Two LEDs shine through a dark visor as a toy dog's eyes. This part holds them side by side, 18 mm apart and facing forward. They must read as two separate spots, and the white head around them must not glow.

Each LED is Ø5 with a Ø5.8 x 1 mm flange at its back; the dome ends 7.6 mm ahead of the flange. They go in from behind and are glued.

The head's two shells close on the part from left and right. Each has a groove 1.77 mm wide and 8.77 mm high at its chamfered mouth; draft narrows it to 1.71 x 8.71 mm at its end. Measured from the head's middle plane, the grooves begin at 17 mm and end at 19.1 mm. The only loads are handling and drops. Yearly need: 200,000.

The grooves suggest a flat plate: 38 x 8.6 x 1.6 mm, with 0.1 mm of room at each end and at least 0.11 mm in width and height. Closing the head traps it.

Two tubes stand on the plate's front. Their bores start at Ø5.1, with a chamfer behind to lead the LED in, and the flange stops against the plate. The dome then ends 7.6 - 1.6 = 6 mm ahead of the plate's front face. The tubes are 9 mm long, so they reach 3 mm past the dome and shade its side light from the shells and from the other eye.

Black ABS blocks the light. But alone it leaves the LEDs' backs bare: their clear flanges stand 1 mm out behind the plate and would leak some light into the white head, which must not glow. So the glue is an opaque black, non-conductive epoxy paste, too thick to run into the bores, and covers each flange and back about 1 mm thick, right up to the leads. That makes each dab 5.8 + 2 x 1 = 7.8 mm across, which fits on the 8.6 mm plate, and it ends 9 + 3.9 = 12.9 mm from the head's middle plane, clear of the grooves at 17 mm. Tubes and bores lie square to the plate, so a simple two-part injection mould makes the piece.

The part in FreeCAD (millimetres):

```python
"""Eye holder. X is up, Y runs across from the head's middle plane, and Z points forward from the plate's front face."""

import math
import FreeCAD as App
import Part
from FreeCAD import Vector

DRAFT = 0.8
GAP = 0.1  # on the diameter of a bore in which a piece only sits
WALL = 1.6
EYE_D, EYE_SPACING = 5, 18
HOLDER_SIZE = (8.6, 38)
EYE_TUBE = 9


def peg(at, d, start, end, draft=DRAFT):
    """A round along Z, d across at start, that narrows toward end by draft (or widens, if that is negative)."""
    base, direction, length = Vector(at[0], at[1], start), Vector(0, 0, end - start), abs(end - start)
    if not draft:
        return Part.makeCylinder(d / 2, length, base, direction)
    return Part.makeCone(d / 2, d / 2 - length * math.tan(math.radians(draft)), length, base, direction)


def lead_in(at, d, mouth, way=1):
    """The chamfer at a hole's mouth; way is the direction of the hole along Z."""
    return peg(at, d + 0.8, mouth - 0.1 * way, mouth + 0.5 * way, 45)


# behind the plate, opaque black epoxy paste covers each LED's flange and back, 1 mm thick; it isn't drawn
eyes = [(0, side * EYE_SPACING / 2) for side in (1, -1)]
height, width = HOLDER_SIZE
holder = Part.makeBox(height, width, WALL, Vector(-height / 2, -width / 2, -WALL))
holder = holder.makeFillet(0.6, [e for e in holder.Edges if e.BoundBox.ZLength > WALL / 2])
holder = holder.fuse([peg(eye, EYE_D + 2.9, 0, EYE_TUBE) for eye in eyes]).removeSplitter()
holder = holder.cut([tool for eye in eyes for tool in (peg(eye, EYE_D + GAP, -WALL, EYE_TUBE + 1, -DRAFT), lead_in(eye, EYE_D - 0.1, -WALL))])

result = holder.removeSplitter()
Part.show(result)
```
